The top skin of a survey drone's wing, 0.88 mm ABS, is in compression when the wing bends, with about 40 N m at x = 300 mm from the centreline and less toward the tip. Between two stiffeners at 17 and 46 % of the chord, both 510 mm long from x = 334, it spans 87 mm near the boom's fitting, whose outer face is at x = 332, and one more stiffener is wanted at 30 % over the most loaded stretch, as far as the rib whose outboard face is at x = 546.5; it crosses ribs at x = 390 and 450 on the way, and all three ribs can be notched to suit. Two go into each aircraft, so 400 a year.

The job is to split a wide panel. At 30 % of the chord the 87 mm span becomes 39 and 48 mm, and since a flat panel's buckling stress goes with the inverse square of its width, the wider half would resist about 3.3 times better if the skin were flat. But the skin is curved, to a radius R of about 300 mm, which adds roughly 0.3Et/R to wide and narrow panels alike: 1.94 MPa with E = 2,200 MPa and t = 0.88 mm. The flat panels' own 3.75E(t/b)² is 0.84 MPa at 87 mm and 2.77 MPa at 48 mm, so the sums are 2.8 and 4.7 MPa, and the strip makes the skin about 1.7 times better.

A plain strip on edge does this: 1.5 mm thick for a bond line, 6 mm deep for stiffness. ABS matches the skin, so heat and cold don't load the joint. It is sawn from strip stock and needs no other work, and the same piece fits both wings.

It is 216 mm long. Starting at x = 334, 2 mm clear of the boom's fitting, it ends at 550, just past the last rib, so both this end and the crossings are supported. Farther out the bending has dropped, with even lift to about half of that at the inboard end, while the undivided skin, 81 mm wide there, still resists about 0.6 times as well as the split one, so the strip would only add weight.

The part in CadQuery (millimetres):

```python
"""Short stringer."""

import cadquery as cq

STRINGER = (1.5, 6)  # they keep the top skin from buckling: thickness and depth
STRINGERS = [(0.17, 510), (0.46, 510), (0.58, 510), (0.7, 510), (0.3, 216)]  # part of the chord, length


def make_stringer(length):
    """Along z from its inboard end, which lies at x = 334 in the wing; here x is its depth, with the bonded edge on x = 0."""
    return cq.Workplane("XY").box(STRINGER[1], STRINGER[0], length, centered=(False, True, False))


short_stringer = make_stringer(STRINGERS[-1][1])

result = short_stringer
```
